A robot's tool joint has an open strain wave unit with a frameless motor right behind it. Design the wall between them, which also holds the rotor's front bearing, 20 × 27 × 4. Take z = 0 at the motor housing's front face. That housing has a Ø55 recess, 2.5 mm deep, and its windings, up to Ø46.8, reach −0.5. The wall and the Ø70 reducer share one Ø70 bore in the wrist, with eight M3 screws through both on Ø64. The reducer's flexspline lies against the wall's front with a thin diaphragm that flexes inside Ø58, and has a 35 mm opening in its middle. A spring pushes the rotor forward with 30 N. Volume is 20 a year.

The rotor shaft carries the wave generator, so this shield is what lines up motor and gear. Its Ø70 rim is turned 0.01 under the wrist's measured bore, and a Ø55 spigot, 2 mm long, centres the motor housing in the same way.

The rim is 3 mm thick. In front, a relief 1 mm deep from Ø31 to Ø58 lets the flexspline's diaphragm work. Behind, the face inside Ø50 is set forward to 0.5 mm, which leaves 1 mm to the windings.

A 4 mm bearing doesn't fit in the web, so a Ø31 boss carries it forward into the flexspline's opening, with 2 mm to spare all round. A 1 mm lip at the boss's front takes the rotor's forward push. I turn it from 6061 bar, drill it and leave it bare: clear anodising would put about 0.01 on the rim and the spigot, which is all their play, and tighten the bearing's seat by as much.

CAD program (build123d, mm):

```python
"""End shield 14. Closes J7's grease room and holds the rotor's fixed bearing; a relief lets the flexspline's diaphragm work."""

import math
from types import SimpleNamespace as Sizes
from build123d import *

SHOULDER_Z = 450  # J2 above the bench
SNUG = 0.01  # a pilot that centres a wave generator is this much under its bore, to which it is matched
PRESS = 0.01  # the bearing's seat is this much under its outside diameter
PILOT = 2.5  # length of a short pilot
WALL = 4.5  # of the cast links
THREAD = {  # pitch, tap drill, clearance hole, counterbore and its depth, head of ISO 4762, key
    2: Sizes(pitch=0.4, core=1.6, clear=2.2, bore=4.2, sink=2.2, head=3.8, key=1.5),
    2.5: Sizes(pitch=0.45, core=2.05, clear=2.9, bore=5, sink=2.8, head=4.5, key=2),
    3: Sizes(pitch=0.5, core=2.5, clear=3.4, bore=6, sink=3.3, head=5.5, key=2.5),
    4: Sizes(pitch=0.7, core=3.3, clear=4.5, bore=7.5, sink=4.5, head=7, key=3),
    5: Sizes(pitch=0.8, core=4.2, clear=5.5, bore=10, sink=6, head=8.5, key=4),
    6: Sizes(pitch=1, core=5, clear=6.6, bore=11, sink=7, head=10, key=5),
    10: Sizes(pitch=1.5, core=8.5, clear=11, bore=20, sink=11, head=16, key=8),
}
ROUND = 0.54  # the fullness of a round section
SHOULDER = Sizes(
    name="Shoulder", half_in=49.5, floor=73, crown=(32, 52), corner=7, edge=4, wall=5,
    rows=[(0, 88.5, 88.5, 88.5, 2, ROUND), (25, 86, 86, 86, 2, ROUND), (50, 84.2, 84.2, 83.5, 3, ROUND), (70, 84, 84, 79, 8, ROUND),
          (90, 84, 84, 70.5, 27, 0.58), (110, 84, 84, 64.5, 54, 0.72), (132, 84, 84, 66.5, 63.5, 0.86), (143, 84, 84, 69, 66.5, 0.87), (156, 84, 84, 69.5, 67.5, 0.88)],
    plate=134, plate_t=6.5, pcd=124, m=4, sunk=10, proud=16, depth=11, cap=76, cap_seat=72, plug=(5, 6),
    web=6, hub_screw=14, spigot=4.5, faced=144, boss=84, lip_id=140, lip_h=6, rim_h=7, way=11, way_z=59, well=30, screw=35, cable=5)
ELBOW = Sizes(
    name="Elbow", z=189, half_in=43, floor=24, crown=None, corner=9, edge=3, wall=WALL,
    rows=[(0, 67, 67, 67, 2, ROUND), (14, 69, 66.5, 66.5, 4, ROUND), (36, 74.5, 65, 63, 16, 0.6), (60, 75, 64, 60, 37, 0.68),
          (85, 75, 64, 58.5, 51, 0.8), (105, 75, 64, 58, 55.5, 0.86), (126, 75, 64, 58, 56, 0.86)],
    plate=111, plate_t=5, pcd=103, m=3, sunk=8, proud=12, depth=8, cap=62, cap_seat=59, plug=(4, 4), web=3.5, hub_screw=12, spigot=3,
    root_pcd=88, root_m=5, root_screw=25, root_depth=11.5, pilot=124, pad=(33, 29), faced=120, way=16, cable=5)
WRIST = Sizes(
    name="Wrist", z=161, half_in=35, floor=28, crown=None, corner=12, edge=2.5, wall=4,
    rows=[(0, 53, 53, 53, 2, ROUND), (14, 53.5, 53.2, 53, 3, ROUND), (32, 57, 55, 52.5, 10, 0.57), (50, 58, 56, 52.5, 29, 0.66),
          (72, 58, 56, 53.5, 47, 0.8), (90, 58, 56, 54, 51.5, 0.87), (104, 58, 56, 54, 52, 0.88)],
    plate=101, plate_t=5, pcd=93, m=3, sunk=8, proud=12, depth=8, cap=54, cap_seat=51, plug=(4, 4), web=3.5, hub_screw=12, spigot=3,
    root_pcd=63, root_m=4, root_screw=30, root_depth=10.6, pilot=96, pad=(25, 20), faced=127, way=12, cable=4)
DOWEL = Sizes(d=4, length=10, angle=90)  # clocks a link on its reducer, and a fork on its output ring
ELBOW_HOOD = Sizes(r=48, tail=26, foot=62, top=78, h=12, edge=4, ears=(-43, 41))
WRIST_HOOD = Sizes(r=43, tail=20, foot=54, top=96, h=21, edge=4, ears=(-51, 27))
UPPER = Sizes(half=48, drum=61, flare=68, neck=(46, 56), blend=9, tube=67, step=82, round=5, waist=28)
FORE = Sizes(half=41.5, drum=53, flare=56.5, neck=(40, 48), blend=7, tube=53, step=87, round=5, waist=19)
HAND = Sizes(
    half=33.5, wall=4, faced=136,
    rows=[(0, 33.5, 33.5, 57.5, 51, 0.87), (25, 33.5, 33.5, 54.5, 47, 0.87), (50, 33.5, 33.5, 45.5, 34, 0.86), (70, 33.5, 33.5, 37, 14, 0.7),
          (84, 35.5, 35.5, 36.5, 3, ROUND), (100, 37.3, 37.3, 37.3, 1.5, ROUND), (116, 37.5, 37.5, 37.5, 1.5, ROUND)])
J3_RINGS = Sizes(od=134, bright=14, dark=17, seal=(100, 110, 5), skirt=92, recess=76, stop_pcd=120, stop_z=21, track=(96, 122), window=118, buffer=(12, 20))
J5_RINGS = Sizes(od=106, bright=10, dark=13, seal=(88, 98, 5), skirt=83, recess=54, stop_pcd=76, stop_z=19.5, track=(72, 94), window=76, buffer=(10, 15))
ROLL_STOP = Sizes(at=171, d=6, length=24, slack=6.1, groove=7, roof=1.5, corner=2.2, window=4, window_to=15, buffer_at=20, play=0.15)  # window_to, buffer_at: degrees from the dog
RING = Sizes(lip=2.5, gap=0.5, web=7.5, screw=20, hub_screw=16, relief=0.2)
LARGE_PORT = Sizes(series="Harwin Datamate L-Tek", amps=3, pitch=2, ends=6.1, h=5.6, mated=9, tails=5, pin=0.5, hole=0.8, columns=9, mouth=6, y=22, rise=3.5, grams=2)
SMALL_PORT = Sizes(series="Harwin Gecko", amps=2, pitch=1.25, ends=5.3, h=4.9, mated=8, tails=4, pin=0.4, hole=0.55, columns=8, mouth=6, y=15.5, rise=3, grams=1)
LEAD_PORT = Sizes(columns=8, tails=3)  # motor, thermistor and brake
LARGE = Sizes(name="large", tail=20, shoulder=22, hexagon=17, end=16.6, bearing=(20, 32, 7), race=23.8, bearing_name="6804", wave=1.6, washer=(26.4, 31.6, 0.4), preload=50,
              brake=54, brake_l=14, brake_pcd=47, brake_m=4, brake_screw=16, brake_watts=7, disc=39, skirt=(56.5, 70), window=25.5, bridge=19, flat=29.5, board_pcd=63, board_hole=14,
              lead_r=31.5, port=LARGE_PORT, grams=Sizes(washer=0.7, brake=175, disc=22))
SMALL = Sizes(name="small", tail=17, shoulder=19.4, hexagon=14.5, end=13.8, bearing=(17, 26, 5), race=19.9, bearing_name="6803", wave=1.2, washer=(21.4, 25.6, 0.3), preload=30,
              brake=43, brake_l=12, brake_pcd=37.5, brake_m=3, brake_screw=12, brake_watts=4, disc=30, skirt=(46.8, 56), window=16, bridge=16, flat=24.4, board_pcd=51.2, board_hole=12,
              lead_r=25.9, port=SMALL_PORT, grams=Sizes(washer=0.3, brake=95, disc=11))
TUBE_13 = Sizes(d=13, bore=11.4, bush=15, bush_l=10, grams=3.3)
TUBE_10 = Sizes(d=10, bore=8.4, bush=12, bush_l=10, grams=2.6)
TUBE_8 = Sizes(d=8, bore=6.5, bush=10, bush_l=10, grams=2.1)
ROD_5 = Sizes(d=5, bore=3, bush=7, bush_l=8, grams=1.1, length=110)  # solid; bore: the hole in its encoder hub
TUBE_FLANGE = Sizes(t=1.5, h=4.5, gap=1, wall=2, head=2)  # lies under the output screws and bridges the input shaft; the tube's head sits on it
MOTOR_85 = Sizes(od=85, stack=13, winding=5.5, gap_d=63, bore=51, rim=2.2, slots=18, poles=20, torque=1.4, watts=350, grams=(164, 158, 121))
MOTOR_70 = Sizes(od=70, stack=10, winding=5, gap_d=51, bore=40, rim=2, slots=18, poles=20, torque=0.75, watts=270, grams=(89, 103, 72))
MOTOR_50 = Sizes(od=50, stack=8, winding=4, gap_d=35, bore=26, rim=1.6, slots=18, poles=20, torque=0.25, watts=130, grams=(40, 43, 33))
MOTOR = Sizes(gap=0.6, overhang=2, magnet=2.5, back=4.5, room=1, shoulder=1, lead=1.6)  # overhang: magnets beyond the stack; back: from the reducer to them
SIZE_25 = Sizes(name="25", od=115, ft=9, pcd=102, n=12, m=4, screw=20, body=90, depth=27.5, out_z=21, out_d=76, out_pcd=56, out_n=8, out_m=6, out_depth=10,
                bore=29, shaft=35, in_d=42, in_l=6, in_pcd=35.5, in_m=3, in_screw=10, web=6, motor=MOTOR_85, rear=LARGE, tube=TUBE_13)
SIZE_20 = Sizes(name="20", od=95, ft=8, pcd=84, n=12, m=3, screw=16, body=74, depth=25.5, out_z=19, out_d=62, out_pcd=46, out_n=8, out_m=4, out_depth=8,
                bore=21, shaft=26, in_d=34, in_l=6, in_pcd=27.5, in_m=3, in_screw=10, web=6, motor=MOTOR_70, rear=LARGE, tube=TUBE_13)
SIZE_17 = Sizes(name="17", od=84, ft=7, pcd=74, n=12, m=3, screw=16, body=64, depth=17, out_z=17, out_d=54, out_pcd=38, out_n=8, out_m=4, out_depth=8,
                bore=14, shaft=17, in_d=27, in_l=3, in_pcd=22.2, in_m=2, in_screw=16, web=13.5, motor=MOTOR_50, rear=SMALL, tube=TUBE_10)
SIZE_14 = Sizes(name="14", od=70, ft=18.5, pcd=64, n=8, m=3, screw=30, body=55, depth=2, out_z=20.5, out_d=49, out_pcd=43, out_n=8, out_m=3, out_depth=4.5,
                bore=11, in_pcd=15.5, in_m=2, in_screw=10, in_depth=6, motor=MOTOR_50, rear=SMALL, tube=TUBE_8)
FLAT_SHIELD = Sizes(t=3, relief=1, rim=58, gap=0.5, boss=31, lip=1, bearing=(20, 27, 4), race=23, shoulder=22, grams=(2.4, 3.4))
ADAPTER = Sizes(t=2, skirt=1.5, boss=37, h=7, relief=22, screw=6)  # J7's tube flange, which brings the output's screw circle in to the nose's
SIZE_32 = Sizes(name="32", od=114, ft=49.5, pcd=100, n=12, m=5, screw=65, ties=(15, 165, 195, 345), tie=55, depth=0, out_z=59, out_d=50, out_pcd=40, out_n=8, out_m=6,
                out_depth=9.5, pins=(0, 90, 180, 270), pin_d=5, pin_l=30, motor=MOTOR_85, rear=LARGE, tube=ROD_5)
GEAR_CASE = Sizes(flange=6, skirt=4.5, room=86, spigot=88, top=60, washer=3, plate_hole=12)
HOUSING = Sizes(flange=3, sleeve=2, wall=3, end_play=0.5, lip=0.8, floats=0.4)  # floats: the rear bearing's outer ring, behind its lip
ENCODER = Sizes(gap=0.7, web=4, between=0.8, hub=4.5, disc=1.3, air=1.4, seat=3.7, collar=0.8, rotor=(30, 44), output=(15, 29), m=2.5, screw=4, thread=5, access=2.7)
SUPPORT_BIG = (88.9, 101.6, 6.35)  # thin section bearings opposite the pitch drives
SUPPORT_SMALL = (76.2, 88.9, 6.35)
SUPPORT = Sizes(wall=2.5, shoulder=2, end_play=0.4, sunk=0.5, window=14, hole_x=68.5, race=2.2)
J1_SEAT, J2_SEAT, J4_SEAT, J6_SEAT, J7_SEAT = 15, 12, 35, 29, 99
for r in (SIZE_32, SIZE_25, SIZE_20, SIZE_17, SIZE_14):  # heights along a cartridge
    r.rotor_z = -r.depth - (HOUSING.end_play if r is SIZE_14 else MOTOR.back)
    r.rotor_end = r.rotor_z - r.motor.stack - 2 * MOTOR.overhang
    r.stack_z = r.rotor_z - MOTOR.overhang
    r.stack_end = r.stack_z - r.motor.stack
    r.wall_z = r.stack_end - r.motor.winding - MOTOR.room
    r.bearing_z = r.wall_z - HOUSING.lip - HOUSING.floats
    r.brake_z = r.bearing_z - r.rear.bearing[2] - r.rear.wave
    r.ring_z = r.brake_z - r.rear.brake_l - ENCODER.gap
    r.tail_z = r.ring_z - ENCODER.web
    r.hub_z = r.tail_z - ENCODER.between
    r.tube_z = r.hub_z - ENCODER.seat
    r.disc_z = r.hub_z - ENCODER.hub - ENCODER.disc
    r.board_z = r.disc_z - ENCODER.air
    r.barrel = r.motor.od + 2 * HOUSING.wall
for r in (SIZE_25, SIZE_20, SIZE_17, SIZE_14):
    r.flange, r.sleeve, r.ties, r.pins, r.pin_d = HOUSING.flange, r.body + 2 * HOUSING.sleeve, (), (DOWEL.angle,), DOWEL.d
for r in (SIZE_25, SIZE_20, SIZE_17):  # the closed units; link_z and hole: where the next link bears, and its opening; neck_z: where the tube's head sits
    r.input_z = -r.depth - r.in_l
    r.head_z = r.input_z - r.web
    r.link_z, r.neck_z, r.hole = r.out_z + TUBE_FLANGE.t, r.out_z + TUBE_FLANGE.h, r.shaft + 2 * (TUBE_FLANGE.gap + TUBE_FLANGE.wall) + 1
SIZE_14.link_z = SIZE_14.neck_z = SIZE_14.out_z + ADAPTER.h
FLAT_SHIELD.bearing_z = FLAT_SHIELD.gap + FLAT_SHIELD.bearing[2]
for rear in (LARGE, SMALL):  # widths of the bus and the motor socket
    rear.port.w, rear.lead_port = ((n - 1) * rear.port.pitch + rear.port.ends for n in (rear.port.columns, LEAD_PORT.columns))
SIZE_32.flange, SIZE_32.sleeve, SIZE_32.link_z, SIZE_32.hole = GEAR_CASE.flange, SIZE_32.barrel, SIZE_32.out_z, GEAR_CASE.plate_hole
for rings, r, fork in ((J3_RINGS, SIZE_20, ELBOW), (J5_RINGS, SIZE_17, WRIST)):  # heights of a roll joint's rings
    rings.reducer, rings.fork = r, fork
    rings.top = r.ft + RING.lip + rings.seal[2]
    rings.face = rings.top + RING.gap + rings.dark
    rings.seat = fork.z - rings.face
    rings.end = rings.seat + rings.top - rings.bright - 0.1
    rings.pin_z = rings.stop_z - RING.gap - ROLL_STOP.length
    rings.nose_z, rings.track_z = min(rings.top + RING.gap, r.out_z - PILOT), rings.stop_z + ROLL_STOP.roof
for fork, drum, r, seat, bearing in ((SHOULDER, UPPER, SIZE_32, J2_SEAT, SUPPORT_BIG), (ELBOW, FORE, SIZE_20, J4_SEAT, SUPPORT_BIG), (WRIST, HAND, SIZE_17, J6_SEAT, SUPPORT_SMALL)):
    fork.drum, fork.reducer, fork.seat, fork.bearing, fork.bore = drum, r, seat, bearing, r.od + 1
    fork.length, fork.cable_x, fork.drive_x, fork.cheek = fork.rows[-1][:4]
    fork.bearing_x = SUPPORT.sunk - drum.half
    fork.plate_h = fork.drive_x - seat - r.link_z
    fork.master = fork.plug[0] - 1
    fork.recess = fork.plate + 0.4
    fork.ring_l = fork.cable_x + fork.bearing_x + bearing[2]
    fork.groove_z = bearing[2] / 2 - fork.ring_l
    drum.fork = fork
UPPER.rings, FORE.rings = J3_RINGS, J5_RINGS
SHOULDER.z = SHOULDER_Z - SHOULDER.length
SHOULDER.output_z = J1_SEAT + SIZE_25.out_z
SHOULDER.link_z = J1_SEAT + SIZE_25.link_z
SHOULDER.screw_z = SHOULDER.output_z + SHOULDER.screw - SIZE_25.out_depth + 1.5
ELBOW.hood, WRIST.hood = ELBOW_HOOD, WRIST_HOOD


def polar(pcd, angles):
    """Points on a bolt circle."""
    return [(pcd / 2 * math.cos(math.radians(a)), pcd / 2 * math.sin(math.radians(a))) for a in angles]


def spread(n, phase=None):
    """n even angles, by default half a step off the x axis."""
    return [(180 / n if phase is None else phase) + 360 * k / n for k in range(n)]


def chamfered(corners):
    """A half section from corners (diameter, z) or (diameter, z, chamfer), as points (radius, z)."""
    points, out = [Vector(c[0] / 2, c[1]) for c in corners], []
    for k, (p, corner) in enumerate(zip(points, corners)):
        ends = [p + (q - p).normalized() * corner[2] for q in (points[k - 1], points[(k + 1) % len(points)])] if len(corner) > 2 else [p]
        out += [(round(e.X, 4), round(e.Y, 4)) for e in ends]
    return out


def turned(section):
    """The sketch of a turned piece's half section."""
    with BuildSketch(Plane.XZ) as sketch:
        with BuildLine():
            Polyline(*chamfered(section), close=True)
        make_face()
    return sketch.sketch


def ring(bore, outside, low, high, edge=None):
    """The half section of a plain ring."""
    return [(d, z, edge) if edge else (d, z) for d, z in ((bore, low), (outside, low), (outside, high), (bore, high))]


def flange_holes(r):
    return polar(r.pcd, spread(r.n))


def flat_shield_section():
    r, s, seat, lip = SIZE_14, FLAT_SHIELD, FLAT_SHIELD.bearing[1] - PRESS, FLAT_SHIELD.bearing[1] - 2 * FLAT_SHIELD.lip
    top, rim, spigot = s.bearing_z + s.lip, r.od - SNUG, r.body - SNUG
    return [(seat, s.gap, 0.3), (r.motor.od, s.gap), (r.motor.od, -r.depth), (spigot, -r.depth, 0.3), (spigot, 0), (rim, 0), (rim, s.t, 0.3), (s.boss, s.t),
            (s.boss, top, 0.3), (lip, top), (lip, s.bearing_z), (seat, s.bearing_z)]


s = FLAT_SHIELD
with BuildPart() as shield:
    revolve(turned(flat_shield_section()), Axis.Z)
    revolve(turned(ring(s.boss, s.rim, s.t - s.relief, s.t)), Axis.Z, mode=Mode.SUBTRACT)
    with Locations(*flange_holes(SIZE_14)):
        Hole(THREAD[SIZE_14.m].clear / 2)

result = shield.part
```
